The motor driver chip of a small robot car loses 2 W in ordinary driving and 3 W in hard going, in still air at up to 30 °C. A guard shuts the motors off when the foot of the chip's cooler reaches 98 °C, and ordinary driving mustn't trip it. The chip stands upright on a 1.6 board. Its flat metal back is 20 wide, with a screw hole on its centre line 18 above the board; the tab there is 1.6 thick. The board has two 2.2 holes, 8 to either side of that line and 2.25 behind the chip's back. The board ends 15.5 behind the chip, screw heads stand from 15.7 to either side, and a wooden deck lies 28.4 above. One is needed per car, 2,000 a year.

A finned 6063 extrusion, sawn to length, gives a large surface in this room and needs little work on each piece. The section is 23 wide and 15 deep, with six fins of 1.3. Cut 25 tall, it stays 3.4 under the deck, and its fins stand upright so that warm air rises between them.

Its outline of 181 x 25 gives 45 cm². At about 10 W/m²K that is 22 K/W: 44 K of rise at 2 W, so 74 °C, and 96 °C at 3 W. That last figure is close to the trip, and the board must carry some heat away too; this needs a test. Black anodising helps it radiate.

The base is 4.5 thick to take threads. An M3 hole at 18 up holds the chip and comes out between the two middle fins. Two M2 threads, 5.5 deep in the foot, leave 1.25 of metal on each side.

The model, in CadQuery:

```python
"""Heat sink."""

import cadquery as cq

M2_TAP_DRILL = 1.6
SINK_W = 23
SINK_DEPTH = 15
SINK_H = 25
SINK_BASE = 4.5
FINS = 6
FIN_T = 1.3
SINK_FEET, SINK_THREAD, SINK_DRILL = [(-8, SINK_BASE / 2), (8, SINK_BASE / 2)], 5.5, 7
BRIDGE_HOLE_Z = 18


def sink_section():
    """The extrusion's outline: a base toward -y, and fins."""
    step = (SINK_W - FIN_T) / (FINS - 1)
    points = [(-SINK_W / 2, 0), (SINK_W / 2, 0)]
    for n in range(FINS):
        x = SINK_W / 2 - n * step
        points += [(x, SINK_BASE)] * (n > 0) + [(x, SINK_DEPTH), (x - FIN_T, SINK_DEPTH)] + [(x - FIN_T, SINK_BASE)] * (n < FINS - 1)
    return points


sink = (
    cq.Workplane("XY")
    .polyline(sink_section())
    .close()
    .extrude(SINK_H)
    # M3 for the chip's tab
    .copyWorkplane(cq.Workplane("XZ"))
    .pushPoints([(0, BRIDGE_HOLE_Z)])
    .hole(3, SINK_BASE)
    # M2 from under the board
    .copyWorkplane(cq.Workplane("XY"))
    .pushPoints(SINK_FEET)
    .circle(2 / 2)
    .cutBlind(SINK_THREAD)
    .copyWorkplane(cq.Workplane("XY"))
    .pushPoints(SINK_FEET)
    .circle(M2_TAP_DRILL / 2)
    .cutBlind(SINK_DRILL)
)

result = sink
```
